- Underbody of a 22.5 g six-rotor toy: carries everything and lands on its feet.
- Datum: ground at centre; angles from +x, an arm every 60°.
- Cover: joint z 10.3; outline radius 18.1 at waists, 45.5 at tips. Releasable tip hooks 3 wide, 2 below z 9.6, barbs 0.4 proud, top z 7.5. Screws 1.4 × 6, heads 2.7, from below at radius 19.5, 60/120/240/300°.
- Motors: 6 × 12, warm, upright, radius 38, rear rim (0.5 wide) z 3.2; 0.6 leads bend beneath. Anticlockwise ones at 60/180/300° need telling apart.
- Board: underside z 10.3; locating holes 1.3 at radius 20.5 (0°) and 18.5 (180°); lamps at radius 27.8.
- Cell: 25.5 × 17 × 6.5, central, underside z 2.3.
- Socket 5.9 × 4.5 at y −12.7; switch lever 2 × 1.5, travel 2, at y 12.5.
- Loads: 50 N fingers under cell; 1.5 m falls.
- 100,000 a year.

Falls call for a tough, light plastic, so this is injection moulded PP with 0.8 mm walls. The soles and the closed floor under the cell take the knocks and are 1.05 mm. At 100,000 a year I want a mould without slides, so windows and hook straps are formed where its halves shut.

Each motor's rim stands on four ribbed ledges, which leave 2.15 mm above the sole for the leads to turn. Beads on the ribs crush by 0.1 mm to grip the can. Four windows in each foot let air in.

The cell's pocket is 26.5 × 18 mm, 0.5 mm clear all round. The board rests on four 4.3 mm bosses and two short ribs with 1 mm pins. Screw heads sit in 2.9 mm wells, with 0.9 mm of plastic between head and board.

A slot under each tip strap lets a fingernail press the barb back. Pips under three arms mark the anticlockwise motors.

The model, in FreeCAD:

```python
"""Lower shell."""

import math
import FreeCAD as App
import Part
from FreeCAD import Vector

ARMS = 6
PITCH = 360 / ARMS
MOTOR_R = 38
SEAM = 10.3  # height of the joint between the shells
LOWER_WALL = 0.8
SOLE = 1.05  # flats that take a knock: the soles and the floor of the cell's pocket
DRAFT = 1
SHUT_OFF = 4  # lean of faces on which the halves of a mould shut
RIB = 0.7
STATIONS = [  # seam x, y; keel edge x, y, fullness of its flank
    (15.7, 9.1, 12.7, 7.3, 0.7),
    (16.8, 7.9, 13.8, 5.8, 0.7),
    (18.5, 6.9, 15.9, 4.1, 0.7),
    (21.1, 5.6, 19.4, 2.5, 0.7),
    (24.1, 4.4, 23.3, 1.6, 0.7),
    (27.5, 3.7, 27.3, 1.5, 0.7),
    (31.0, 3.9, 31.1, 2.0, 0.7),
    (34.5, 4.6, 34.7, 2.7, 0.65),
    (38.0, 5.0, 37.8, 3.0, 0.6),
    (41.0, 4.6, 39.9, 2.8, 0.5),
    (43.4, 3.3, 41.4, 2.1, 0.4),
    (45.0, 1.6, 42.3, 1.1, 0.35),
    (45.5, 0.0, 42.6, 0.0, 0.35),
]
SNOUT = {9: (0.05, 0.05), 10: (0.25, 0.2), 11: (0.5, 0.3), 12: (0.7, 0)}  # station: x, y by which the foot swells under the seam, to carry the strap
SNOUT_FADE = (0, 0.75, 1.15, 1.15, 0.85, 0.55, 0.35, 0.2, 0.1, 0.05, 0, 0, 0)  # its share at even steps from the seam to the keel
SNOUT_INSIDE = (0, 0.1, 0.35, 0.3, 0.1, 0, 0)
KEEL = [(0, 4.3), (8, 4.3), (15, 4.4), (21, 4.8), (26, 4.6), (30, 3), (33, 1), (36, 0)]  # radius, height; level beyond: the soles
REACH = 48  # of the keel before the flanks trim it
FLANK_DRAFT = 2
SHOULDER = 14  # angle at which a flank runs into the keel
OVERRUN = 0.1
POD_X = 33  # where an arm becomes its pod
INSET = (0.25, 0.6)  # of a flank's inner edge at the keel, in walls: on the arm, on the pod
MOTOR_D = 6
MOTOR_L = 12
MOTOR_TOP = 15.2
MOTOR_BOTTOM = MOTOR_TOP - MOTOR_L
TIP_X = STATIONS[-1][0]
TAB_W = 3  # in the notch over the strap
TONGUE_W = 2.1  # behind the strap, which stays short so that it fills
SLOT_W = 2.7
STRAP_Z = 7.6
STRAP_TOP = 9.5
STRAP_LEAD = (0.05, 0.2)  # lead-in for the barb: depth, height
CATCH_PLAY = 0.06  # between tongue and strap
CATCH_LIFT = 0.1  # under the tab, over and under the barb
CATCH_SIDE = 0.15  # beside the tongue
BARB_Z = STRAP_Z - CATCH_LIFT
TONGUE_END = BARB_Z - 0.65
FOOT_WINDOWS = [(90, 3.3, 5.2), (30, 4.4, 4.6)]  # angle to each side of the tip, radius of the sill's edge, height of the head
WINDOW_SILL = 1.2
WINDOW_W = 1.6
WINDOW_ARCH = 0.6
CRADLE_ANGLES = (60, 135, -135, -60)  # ribs that grip the motor can; its leads rise between the inner two
CRADLE_GRIP = 0.1  # the can crushes a bead on each rib by this much
CRADLE_TOP = 8.5
BEAD = (0.25, 0.5)  # height, width
LEDGE_R = 2.3
LED_R = 27.8
LED_SLOT = (2.6, 1.4)
MARK = (1, 0.25)  # pip under each anticlockwise arm and blade, by which motors and spare propellers are matched: width, height
MARK_R = 23.5
GUIDE = (16.5, 17.25, 1.6, 0.9)  # tab at each waist that keeps the shells flush: radii, width, height
SCREW_ARMS = (1, 2, 4, 5)
SCREW_R = 19.5
SCREW_SEAT = SEAM - 0.9
SCREW_HOLE = 1.8
HEAD_WELL = 2.9
LOWER_BOSS = 4.3
CELL = (23, 17, 6.5)
CELL_GUARD = 2.5  # protection board under tape, at the -x end
CELL_PLAY = 0.5  # all round
POCKET = (CELL[0] + CELL_GUARD + 2 * CELL_PLAY, CELL[1] + 2 * CELL_PLAY)
POCKET_CORNER = 1
CELL_GAP = 1.5  # to the board: the cell may swell and the belly may give without bending it
CELL_Z = SEAM - CELL_GAP - CELL[2]
BOARD_T = 0.6
PIN_D = 1
PIN_RIB = 4
PINS = [(0, 20.5), (3, 18.5)]  # arm, radius; unequal, so that the board fits one way only
CHARGE_Y = -12.7  # middle of the charge socket, JST PH: 2 pins at 2 mm, open downward, its mouth flush with the keel
CHARGE_SOCKET = (5.9, 4.5, 6)
CHARGE_PLAY = 0.3  # round it in the keel
SWITCH_Y = 12.5
SWITCH_LEVER = (2, 1.5, 4)
SWITCH_TRAVEL = 2
CW, CCW = -1, 1
HANDS = [CW, CCW] * (ARMS // 2)
UP = Vector(0, 0, 1)


def lean(height, angle=DRAFT):
    return height * math.tan(math.radians(angle))


def turn(vector, angle):
    return App.Rotation(UP, angle).multVec(vector)


def on_arm(shape, k, x=0, z=0):
    return shape.translated(Vector(x, 0, z)).rotated(Vector(), UP, k * PITCH)


def on_arms(shape, x=0):
    """A copy of its own on each arm."""
    return [on_arm(shape, k, x) for k in range(ARMS)]


def arms_of(hand):
    return [k for k in range(ARMS) if HANDS[k] == hand]


def at_screws(shape):
    return [on_arm(shape, k, SCREW_R) for k in SCREW_ARMS]


def at_pins(shape):
    return [on_arm(shape, k, r) for k, r in PINS]


def rectangle(length, width, z, corner=0.0):
    """A level rectangle round the z axis, with rounded corners or, where these meet, round ends."""
    x, y = length / 2 - corner, width / 2 - corner
    if not corner:
        return Part.makePolygon([Vector(x, -y, z), Vector(x, y, z), Vector(-x, y, z), Vector(-x, -y, z), Vector(x, -y, z)])
    if y < 0.001:
        spans = [(x, 0, -90, 90), (-x, 0, 90, 270)]
    else:
        spans = [(x, -y, -90, 0), (x, y, 0, 90), (-x, y, 90, 180), (-x, -y, 180, 270)]
    arcs = [Part.makeCircle(corner, Vector(a, b, z), UP, first, last) for a, b, first, last in spans]
    edges = []
    for k, arc in enumerate(arcs):
        before = arcs[k - 1]
        edges += [Part.makeLine(before.valueAt(before.LastParameter), arc.valueAt(arc.FirstParameter)), arc]
    return Part.Wire(edges)


def drafted(length, width, start, end, angle=DRAFT, corner=0.0):
    """A block round the z axis between two heights, whose sides lean out by the angle on the way from start to end."""
    grow = lean(abs(end - start), angle)
    first = rectangle(length, width, start, corner)
    last = rectangle(length + 2 * grow, width + 2 * grow, end, corner + grow if corner else 0)
    return Part.makeLoft([first, last], True, True)


def crown_line(points, wall):
    """The curve that is turned about z for the keel, or the one a wall inside it."""
    level = Vector(1, 0, 0)
    curve = Part.BSplineCurve()
    curve.interpolate(Points=[Vector(r, 0, z) for r, z in points], InitialTangent=level, FinalTangent=level)
    edge = curve.toShape()
    if not wall:
        return edge
    steps = [edge.getParameterByLength(edge.Length * k / 24) for k in range(24)] + [edge.LastParameter]
    inner = Part.BSplineCurve()
    inner.interpolate(
        Points=[edge.valueAt(t) + edge.tangentAt(t).cross(Vector(0, wall, 0)) for t in steps],
        InitialTangent=level,
        FinalTangent=level,
    )
    return inner.toShape()


def height(crown, point):
    r = math.hypot(point.x, point.y)
    low, high = crown.FirstParameter, crown.LastParameter
    if r >= crown.valueAt(high).x:
        return crown.valueAt(high).z
    for _ in range(50):
        middle = (low + high) / 2
        if crown.valueAt(middle).x < r:
            low = middle
        else:
            high = middle
    return crown.valueAt(low).z


def spline(points, ways):
    """The cubic through points at even steps of its parameter, from its derivatives at both ends."""
    shares, slopes = [0], [ways[0]]
    for before, after in zip(points, points[2:]):
        shares.append(1 / (4 - shares[-1]))
        slopes.append(((after - before) * 3 - slopes[-1]) * shares[-1])
    slopes.append(ways[1])
    inner = range(1, len(points) - 1)
    for k in reversed(inner):
        slopes[k] = slopes[k] - slopes[k + 1] * shares[k]
    poles = [points[0], points[0] + ways[0] * (1 / 3)]
    poles += [points[k] * 2 - (points[k + 1] + points[k - 1]) * 0.5 + (slopes[k + 1] - slopes[k - 1]) * (1 / 6) for k in inner]
    poles += [points[-1] - ways[1] * (1 / 3), points[-1]]
    curve = Part.BSplineCurve()
    curve.buildFromPolesMultsKnots(poles, [4] + [1] * len(inner) + [4], [float(k) for k in range(len(points))], False, 3)
    return curve.toShape()


def arm_line(half):
    """The line round one arm, from its points between a waist and a tip."""
    half = [turn(Vector(math.hypot(half[0].x, half[0].y), 0, half[0].z), PITCH / 2), *half[1:]]
    points = [Vector(p.x, -p.y, p.z) for p in half] + half[-2::-1]
    ways = [turn(Vector(0, (half[1] - half[0]).Length, 0), side * PITCH / 2) for side in (-1, 1)]
    return spline(points, ways)


def star(half):
    """The closed line round all six arms, from its points between a waist and a tip."""
    return Part.Wire(on_arms(arm_line(half)))


def bezier(a, b, c, d, t):
    return a * (1 - t) ** 3 + b * (3 * t * (1 - t) ** 2) + c * (3 * t * t * (1 - t)) + d * t**3


def hull(inside=False):
    """The solid below the seam: lofted flanks, trimmed by the keel. With inside: the room in it."""
    wall = LOWER_WALL if inside else 0
    crown = crown_line(KEEL, wall)
    seam = arm_line([Vector(s[0], s[1], SEAM) for s in STATIONS])
    flanks = []
    for k, station in enumerate(STATIONS):
        x, y, full = station[2:5]
        inward = turn(seam.tangentAt(2 * len(STATIONS) - 2 - k), 90) * wall
        foot, end = Vector(station[0], station[1], SEAM) + inward, Vector(x, y, 0) + inward * INSET[x > POD_X]
        end.z = height(crown, end) - OVERRUN
        run = Vector(end.x - foot.x, end.y - foot.y, 0)
        corner = foot + run * (lean(abs(end.z - SEAM), FLANK_DRAFT) / run.Length)
        corner.z = max(height(crown, corner), end.z) + lean(run.Length, SHOULDER)
        flanks.append((foot, foot + (corner - foot) * full, end + (corner - end) * full, end))
    shares = SNOUT_INSIDE if inside else SNOUT_FADE
    swell = [Vector(*SNOUT.get(k, (0, 0)), 0) for k in range(len(STATIONS))]
    lines = [star([bezier(*flank, k / (len(shares) - 1)) + out * share for flank, out in zip(flanks, swell)]) for k, share in enumerate(shares)]
    lid = star([Vector(flank[-1].x, flank[-1].y, SEAM - 15) for flank in flanks])
    sides = Part.makeLoft(lines, False, False, False, 8).Faces + Part.makeLoft([lines[-1], lid], False, True).Faces
    shell = Part.makeCompound([Part.Face(lines[0]), *sides, Part.Face(lid)])
    shell.sewShape()
    middle, rim, back = crown.valueAt(crown.FirstParameter), crown.valueAt(crown.LastParameter), SEAM + 2
    closing = Part.makePolygon([rim, Vector(REACH, 0, rim.z), Vector(REACH, 0, back), Vector(0, 0, back), middle])
    turned = Part.Face(Part.Wire([crown, *closing.Edges])).revolve(Vector(), UP, 360).rotated(Vector(), UP, PITCH / 2)
    return Part.Solid(shell.Shells[0]).common(turned).Solids[0]


def catch_wedge(play, shoulder, low):
    """Takes in a catch: the tab from the seam down to its shoulder, and the tongue down to low. Their sides lean in."""
    tab, tongue = [
        drafted(width + 2, width + 2 * play, SEAM, end, -SHUT_OFF).translated(Vector(TIP_X, 0, 0))
        for width, end in ((TAB_W, shoulder), (TONGUE_W, low))
    ]
    return tab.fuse(tongue).removeSplitter()


def tip_loft(*levels):
    """The round end of an arm as it lies at the seam, lofted through levels of (shift along the arm, height)."""
    rim = Part.Face(star([Vector(s[0], s[1], SEAM) for s in STATIONS]))
    end = rim.common(Part.makePlane(7, 12, Vector(TIP_X - 3.5, -6, SEAM))).Faces[0].OuterWire
    return Part.makeLoft([end.translated(Vector(shift, 0, z - SEAM)) for shift, z in levels], True, True)


def pip():
    """The mark of the anticlockwise hand: a low cone that hangs from z = 0."""
    width, tall = MARK
    return Part.makeCone(width / 2 - tall / 2, width / 2 + tall / 4, 1.5 * tall, Vector(0, 0, -tall))


def tongue_face(z):
    """How far the tongue leans out below the seam."""
    return lean(SEAM - z, DRAFT / 2)


def cell_pocket(wall=0.0, floor=0.0):
    """The hollow for the cell, or with wall the bulge round it."""
    bottom = CELL_Z - floor
    pocket = drafted(POCKET[0] + 2 * wall, POCKET[1] + 2 * wall, bottom, CELL_Z + 4.5, 2 * DRAFT, POCKET_CORNER + wall)
    return pocket.makeFillet(0.4 + wall, [e for e in pocket.Edges if e.CenterOfMass.z < bottom + 0.01])


def foot_windows(inside):
    """Four arched windows in a foot: the cavity's steel rises outside them, and the core's comes down to their sills."""
    cuts = []
    for angle, edge, head in FOOT_WINDOWS:
        if inside:
            sill = rectangle(1.6, WINDOW_W + 0.1, WINDOW_SILL)
            top = rectangle(1.6 + 2 * lean(head - WINDOW_SILL, SHUT_OFF), WINDOW_W + 0.2, head)
            window = Part.makeLoft([sill, top], True, True).translated(Vector(edge - 0.7, 0, 0))
        else:
            window = drafted(3, WINDOW_W, head, -1, DRAFT * 0.6)
            arch = [e for e in window.Edges if e.CenterOfMass.z > head - 0.01 and e.Length > WINDOW_W + 0.1]
            window = window.makeFillet(WINDOW_ARCH, arch).translated(Vector(edge + 1.5, 0, 0))
        cuts += [window.rotated(Vector(), UP, side * angle) for side in (1, -1)]
    return Part.makeCompound(cuts)


def strap_face(z):
    """How far the strap's inner face lies outside the seam's line."""
    return tongue_face(STRAP_Z) + CATCH_PLAY + lean(z - STRAP_Z, DRAFT / 2 if z > STRAP_Z else SHUT_OFF)


def catch_slot():
    """The thin slot under a strap, open downward."""
    low, shift = 4, strap_face(TONGUE_END - CATCH_LIFT) - 0.03
    wall = tip_loft((shift - lean(STRAP_Z - low), low), (shift, STRAP_Z))
    return Part.makeBox(3, SLOT_W, STRAP_Z - low, Vector(TIP_X - 1.5, -SLOT_W / 2, low)).cut(wall)


def catch_mouth():
    """The room for a tongue behind its strap, and the notch over the strap."""
    sill, knee = TONGUE_END - CATCH_LIFT, STRAP_TOP - STRAP_LEAD[1]
    room = tip_loft(*[(strap_face(z), z) for z in (sill, STRAP_Z, knee)], (strap_face(knee) + 2 * STRAP_LEAD[0], STRAP_TOP + STRAP_LEAD[1]))
    notch = Part.makeBox(6, 6, SEAM - STRAP_TOP, Vector(TIP_X - 3, -3, STRAP_TOP))
    return room.fuse(notch).common(catch_wedge(CATCH_SIDE, STRAP_TOP, sill))


def cradle():
    """Ribs round a motor, each with a ledge under the can's rim, a crush bead that grips it, and a lead-in."""
    crest, top = MOTOR_D / 2 - CRADLE_GRIP, CRADLE_TOP
    face = crest + BEAD[0]
    outline = [(LEDGE_R - lean(MOTOR_BOTTOM), 0), (7, 0), (7, top), (face + 0.3, top), (face, top - 0.6),
               (face - lean(top - MOTOR_BOTTOM), MOTOR_BOTTOM), (LEDGE_R, MOTOR_BOTTOM)]
    outline.append(outline[0])
    sides = [Part.makePolygon([Vector(r, side * (RIB / 2 + lean(top - z, DRAFT * 0.6)), z) for r, z in outline]) for side in (1, -1)]
    levels = []
    for z, shift in ((MOTOR_BOTTOM - 0.2, 0), (top - 1.4, 0), (top - 0.7, BEAD[0] + 0.05)):
        tip, root = Vector(crest + shift, 0, z), face + shift + 0.05
        levels.append(Part.makePolygon([tip, Vector(root, -BEAD[1] / 2, z), Vector(root, BEAD[1] / 2, z), tip]))
    rib = Part.makeLoft(sides, True, True).fuse(Part.makeLoft(levels, True, True))
    return Part.makeCompound([rib.rotated(Vector(), UP, angle) for angle in CRADLE_ANGLES])


def lower_skin():
    """The outside, less all that the cavity of the mould forms."""
    keel = height(crown_line(KEEL, 0), Vector(MARK_R, 0, 0))
    skin = hull().fuse(cell_pocket(LOWER_WALL, SOLE))
    skin = skin.cut(on_arms(catch_slot()))
    skin = skin.fuse([on_arm(pip(), k, MARK_R, keel) for k in arms_of(CCW)])
    skin = skin.cut(on_arms(foot_windows(False), MOTOR_R))
    # wells for the screw heads
    skin = skin.cut(at_screws(Part.makeCone(HEAD_WELL / 2 + lean(SCREW_SEAT), HEAD_WELL / 2, SCREW_SEAT)))
    # openings for the LEDs, the switch and the charge socket
    top, end = 7.5, 1.5
    led = drafted(*LED_SLOT, top, end, DRAFT, LED_SLOT[1] / 2)
    switch = drafted(SWITCH_LEVER[0] + SWITCH_TRAVEL + 1, SWITCH_LEVER[1] + 1, top, end, DRAFT, 0.5)
    charge = drafted(CHARGE_SOCKET[0] + 2 * CHARGE_PLAY, CHARGE_SOCKET[1] + 2 * CHARGE_PLAY, top, end, DRAFT, CHARGE_PLAY)
    return skin.cut(on_arms(led, LED_R) + [switch.translated(Vector(0, SWITCH_Y, 0)), charge.translated(Vector(0, CHARGE_Y, 0))])


def lower_room():
    """All that the core of the mould fills."""
    room = hull(inside=True).common(Part.makeBox(2 * REACH, 2 * REACH, SEAM, Vector(-REACH, -REACH, SOLE)))
    room = room.fuse(cell_pocket())
    room = room.cut(on_arms(cradle(), MOTOR_R))
    room = room.fuse(on_arms(foot_windows(True), MOTOR_R))
    room = room.fuse(on_arms(catch_mouth()))
    # in the two arms without a screw, the board lies on a short rib with a pin
    deep = 7
    foot = Vector(0, 0, SEAM - deep)
    root = Part.makeCone(PIN_D / 2 + 0.1 + lean(deep, DRAFT * 0.6), PIN_D / 2 + 0.1, deep, foot)
    room = room.cut(at_pins(drafted(RIB, PIN_RIB, SEAM, SEAM - deep, DRAFT * 0.6).fuse(root)))
    # bosses, on which the board lies, and the roots of the guides
    boss = Part.makeCone(LOWER_BOSS / 2 + lean(deep), LOWER_BOSS / 2, deep, foot)
    guide = drafted(2, GUIDE[2], SEAM, SEAM - deep)
    room = room.cut(at_screws(boss) + [on_arm(guide, k + 0.5, GUIDE[0] + 1) for k in range(ARMS)])
    return room.fuse(at_screws(Part.makeCylinder(SCREW_HOLE / 2, SEAM - SCREW_SEAT, Vector(0, 0, SCREW_SEAT))))


def locators():
    """What stands above the seam: two pins for the board and six guides for the upper shell."""
    pin = Part.makeCylinder(PIN_D / 2, BOARD_T, Vector(0, 0, SEAM))
    pin = pin.fuse(Part.makeCone(PIN_D / 2, PIN_D / 2 - 0.2, 0.4, Vector(0, 0, SEAM + BOARD_T)))
    outline = [(GUIDE[0], SEAM), (GUIDE[1], SEAM), (GUIDE[1], SEAM + GUIDE[3] - 0.4), (GUIDE[1] - 0.3, SEAM + GUIDE[3]), (GUIDE[0], SEAM + GUIDE[3]), (GUIDE[0], SEAM)]
    profile = Part.Face(Part.makePolygon([Vector(r, -GUIDE[2] / 2, z) for r, z in outline]))
    guide = profile.extrude(Vector(0, GUIDE[2], 0))
    return at_pins(pin) + [on_arm(guide, k + 0.5) for k in range(ARMS)]


def make_lower_shell():
    skin, room, proud = lower_skin(), lower_room(), locators()
    return skin.cut(room).fuse(proud).removeSplitter()


result = make_lower_shell()
Part.show(result)
```
